Background: a welded steel frame carries a robot arm on top of a vehicle's cabinet. Two of these run fore and aft, one along each side, and tie posts and cross members together.

Positions along the rail, from the rear post's centre, forward positive:

- Posts, 40 mm square, meet it from below at 0 and 600 mm.
- Cross members, 40 mm square, meet its inner side at -35, 75 and 600 mm, flush with its top.
- A flat plate under the arm lies on top, across the rear two cross members.
- A rubber door buffer with an M4 stud, 8 mm long, sits on the outer side at mid-height: at 120 mm on the left of the vehicle, at 480 mm on the right.
- Worst load: 420 N·m of vertical bending at 75 mm, from the arm's peak torque.
- Needed: 300 a year. One part number for both sides is wanted.

A 40 x 40 x 3 mm square tube in S235 matches the posts and cross members, so all the joints are flat faces that weld without fitting. It is sawn square to 675 mm, which ends it flush with the outer faces of the first and last cross members.

The section modulus is about 4,860 mm³, so 420 N·m gives 86 MPa against a yield of 235. That leaves room for the welds.

The only other features are two M4 threads at mid-height, where bending stress is lowest. One is in the left face at 120 mm and one in the right face at 480 mm. On either side of the vehicle one of them faces outward at the buffer's place and the other stays empty, which costs one spare hole and saves a second part number. The 3 mm wall holds four threads, enough for a buffer that is only pressed.

The part in build123d (millimetres):

```python
"""Long rail. x runs forward from midway between the posts, 300 mm ahead of the rear post's centre; y points left and z up, both from the tube's middle."""

from build123d import *

TUBE = 40
TUBE_WALL = 3
POST_X = 300
RAIL_X = (-355, POST_X + TUBE / 2)
BUFFER_X = 180
DOWN = (Align.CENTER, Align.CENTER, Align.MAX)


def facing(point, way):
    return Plane(point, z_dir=way).location


def drilled(places, d, depth):
    with Locations(*places):
        Cylinder(d / 2, depth, align=DOWN, mode=Mode.SUBTRACT)


def square_tube(plane):
    with BuildSketch(plane) as section:
        RectangleRounded(TUBE, TUBE, TUBE_WALL + 1)
        RectangleRounded(TUBE - 2 * TUBE_WALL, TUBE - 2 * TUBE_WALL, 1, mode=Mode.SUBTRACT)
    return section.sketch


with BuildPart() as rail:
    extrude(square_tube(Plane.YZ.offset(RAIL_X[0])), amount=RAIL_X[1] - RAIL_X[0])
    drilled([facing((-s * BUFFER_X, s * TUBE / 2, 0), (0, s, 0)) for s in (-1, 1)], 4, TUBE_WALL)  # M4: the outer one takes a door buffer

result = rail.part
```
